Design the bracket that holds a gearmotor to the side plate of a robot mower. It sits inside the body, in the shade, at up to 55 °C.

Origin: the output shaft's axis, at the gearbox's face; y points up.
- Gearbox: 37 mm round, centred at y = -7, with a boss 12 mm across and 6 mm high round the shaft. M3 threads lie at x = ±13.4, y = 0.75 and -14.75. A screw deeper than 3 mm jams the gears. M3 x 8 screws with 0.5 mm washers are to be used.
- Side plate: parallel, 29 mm away, 9 mm thick, with M3 clearance holes on 52 x 44 mm about the axis. M3 x 40 bolts come through from outside. The plate also holds the axle's bearing.
- Axle: its 19 mm head begins 8 mm from the face. Its set screw, at 15 mm, is tightened from above.
- Torque to hold: 2.5 N m. Yearly need: 40.

The bearing and the gearbox both locate the same axle, so a tightly fitted bracket would force one against the other. This one floats: its bolt holes are 4 mm for M3, and the axle centres it before the bolts are drawn tight.

It is an open box, 64 x 56 mm and 29 mm deep, printed in PETG on the face that takes the gearbox. PETG is good for the 55 °C inside. The floor is 5 mm thick: an 8 mm screw less washer and floor enters 2.5 mm, inside the 3 mm limit.

Walls are 3 mm, with a 12 mm column round each bolt to carry the clamping. Nut pockets 3 mm deep in the gearbox side keep the lock nuts from turning. The bolts lie 34 mm from the axis, so 2.5 N m puts 18 N on each. A gap 24 mm wide in the top wall lets a hex key reach the axle's set screw.

CAD program (CadQuery, mm):

```python
"""Motor holder. A box between gearbox and side plate, open on top for the set screw. The axle is its pilot: it floats on its bolts until they are drawn tight."""

import math
import cadquery as cq

SIDES = LEFT, RIGHT = -1, 1
M3_HOLE = 3.4
NUT_TRAP, POCKET_H = 5.8, 3  # every M3 lock nut lies in a pocket that keeps it from turning
ARCH_IN = 133
GEAR_FACE = 104
GEAR_OFF = 7
GEAR_RING = 31
GEAR_BOSS = (12, 6)
HOLDER, HOLDER_BOLTS, HOLDER_T, HOLDER_HOLE = (64, 56), (52, 44), 5, 4


def polar(r, angle):
    return r * math.cos(math.radians(angle)), r * math.sin(math.radians(angle))


def grid(dx, dy):
    return [(i * dx / 2, j * dy / 2) for i in SIDES for j in SIDES]


GEAR_HOLES = [(x, y - GEAR_OFF) for x, y in (polar(GEAR_RING / 2, a) for a in (30, 150, 210, 330))]


def lead_in(points, d, size=0.5):
    """A chamfer at the mouth of a bore that opens on the underside."""
    cone = cq.Solid.makeCone(d / 2 + size, d / 2 - 0.1, size + 0.1)
    return cq.Workplane("XY").pushPoints(points).eachpoint(lambda loc: cone.moved(loc))


depth, corners = ARCH_IN - GEAR_FACE, grid(*HOLDER_BOLTS)

# the room inside, open towards +y, with a pillar left round each bolt
room = (
    cq.Workplane("XY", origin=(0, 0, HOLDER_T))
    .rect(HOLDER[0] - 6, HOLDER[1] - 6)
    .extrude(depth)
    .moveTo(0, HOLDER[1] / 2)
    .rect(24, 10)
    .extrude(depth)
    .pushPoints(corners)
    .circle(6)
    .cutBlind(depth)
)

holder = (
    cq.Workplane("XY")
    .rect(*HOLDER)
    .extrude(depth)
    .edges("|Z")
    .fillet(6)
    .cut(room)
    .pushPoints(corners)
    .circle(HOLDER_HOLE / 2)
    .cutBlind(depth)
    .pushPoints(corners)
    .polygon(6, NUT_TRAP / math.cos(math.radians(30)))
    .cutBlind(POCKET_H)
    .cut(lead_in(corners, NUT_TRAP + 0.4))
    .pushPoints(GEAR_HOLES)
    .circle(M3_HOLE / 2)
    .cutBlind(HOLDER_T)
    .pushPoints([(0, 0)])
    .circle((GEAR_BOSS[0] + 0.3) / 2)
    .cutBlind(HOLDER_T)
    .cut(lead_in([(0, 0)], GEAR_BOSS[0] + 0.3))
)

result = holder
```
